A motor shaft needs a hub that carries a brake disc, holds 20 N m and lets the disc slide 0.2 mm. From the shaft's shoulder, the seat is 34.97 mm in diameter and 19 mm long, up to a circlip. An 8 mm wide key, 18 mm long with round ends, is centred on it, its top 20.5 mm from the axis. The steel disc is 3 mm thick and centred 11.7 mm from the shoulder; its bore can be cut to suit. The hub goes in last, from the circlip's end, through a 64 mm hole in the brake. We make 3,000 a year.

With a disc only 3 mm thick, one key or a few lugs would wear into it. I put 28 involute teeth of module 2 on the hub, which spreads 20 N m, or 715 N at the pitch radius, over many flanks. They can be hobbed, and their 60 mm tips pass the 64 mm hole. The teeth are thinned by 0.12 mm so that the disc slides freely, and chamfered at both ends to find it blind.

The hub is turned from C45 hollow bar, 19 mm long to fill the seat. Its 35 mm bore slides on by hand. The keyway reaches 20.8 mm from the axis, 0.3 mm over the key, and leaves more than 4 mm below the tooth roots. The key's straight 10 mm bears 1,140 N on about 30 mm², or 38 MPa.

CAD program (FreeCAD, mm):

```python
"""Brake hub."""

import math

import FreeCAD as App
import Part
from FreeCAD import Vector


def polar(radius, angle):
    return Vector(radius * math.cos(math.radians(angle)), radius * math.sin(math.radians(angle)), 0)


LEAD_IN = 0.5
KEY_W, KEY_H, KEY_DEPTH = 8, 7, 4  # DIN 6885
SPLINE_MODULE, SPLINE_TEETH, SPLINE_PLAY, HUB_BORE, HUB_L = 2, 28, 0.12, 35, 19
HUB_SEAT_D = 34.97


def section(points):
    """A closed (radius, z) outline, to revolve."""
    corners = [Vector(r, 0, z) for r, z in points]
    return Part.Face(Part.makePolygon(corners + corners[:1]))


def ring_section(bore, outside, z0, z1, inner, outer):
    """A ring's section, with chamfers on its bore and on its outside."""
    a, b = bore / 2, outside / 2
    return section([(a, z0 + inner), (a + inner, z0), (b - outer, z0), (b, z0 + outer), (b, z1 - outer), (b - outer, z1), (a + inner, z1), (a, z1 - inner)])


def half_tooth(module, teeth, backlash, radius):
    """Half the angle that an involute tooth of 20 degrees takes at a radius."""
    pitch = module * teeth / 2
    base = pitch * math.cos(math.radians(20))
    involute = lambda r: math.tan(math.acos(base / r)) - math.acos(base / r)
    return math.degrees((math.pi * module / 2 - backlash) / 2 / pitch + involute(pitch) - involute(max(radius, base)))


def root_arc(flank, start, end):
    """An arc from the start of a flank to the root, tangent to the flank."""
    to_center = flank.Curve.Center - start
    chord = end - start
    center = start + to_center * (chord.dot(chord) / (2 * chord.dot(to_center)))
    outward = (start + end) * 0.5 - center
    middle = center + outward.normalize() * (start - center).Length
    return Part.Arc(start, middle, end).toShape()


def gear_outline(module, teeth, backlash, addendum=1.0, dedendum=1.25):
    """Involute teeth of 20 degrees, one of them on +X."""
    pitch = module * teeth / 2
    base, tip, root = pitch * math.cos(math.radians(20)), pitch + addendum * module, pitch - dedendum * module
    half = lambda r: half_tooth(module, teeth, backlash, r)
    low = max(base, root + 0.4 * module)
    foot = half(low) + math.degrees(0.25 * module / root)
    outline = []
    for k in range(teeth):
        middle = 360 * k / teeth
        sides = []
        for side in (-1, 1):
            on_flank = lambda r: polar(r, middle + side * half(r))
            flank = Part.Arc(on_flank(low), on_flank((low + tip) / 2), on_flank(tip)).toShape()
            sides.append([root_arc(flank, on_flank(low), polar(root, middle + side * foot)), flank])
        tip_arc = Part.Arc(polar(tip, middle - half(tip)), polar(tip, middle), polar(tip, middle + half(tip))).toShape()
        root_line = Part.LineSegment(polar(root, middle + foot), polar(root, middle + 360 / teeth - foot)).toShape()
        outline += [*sides[0], tip_arc, *reversed(sides[1]), root_line]
    return Part.Face(Part.Wire(outline))


HUB_KEYWAY = HUB_SEAT_D / 2 - KEY_DEPTH + KEY_H + 0.3

hub = gear_outline(SPLINE_MODULE, SPLINE_TEETH, SPLINE_PLAY).extrude(Vector(0, 0, HUB_L))
ring = ring_section(HUB_BORE, SPLINE_MODULE * (SPLINE_TEETH + 2) + 0.2, 0, HUB_L, LEAD_IN, 1.1).revolve(Vector(0, 0, 0), Vector(0, 0, 1), 360)
# the ring's seam goes in a tooth gap and in the keyway, so that it splits no face
ring.rotate(Vector(0, 0, 0), Vector(0, 0, 1), 180 / SPLINE_TEETH)
hub = hub.common(ring)
hub = hub.cut(Part.makeBox(HUB_KEYWAY, KEY_W, HUB_L, Vector(0, -KEY_W / 2, 0)))

result = hub
Part.show(result)
```
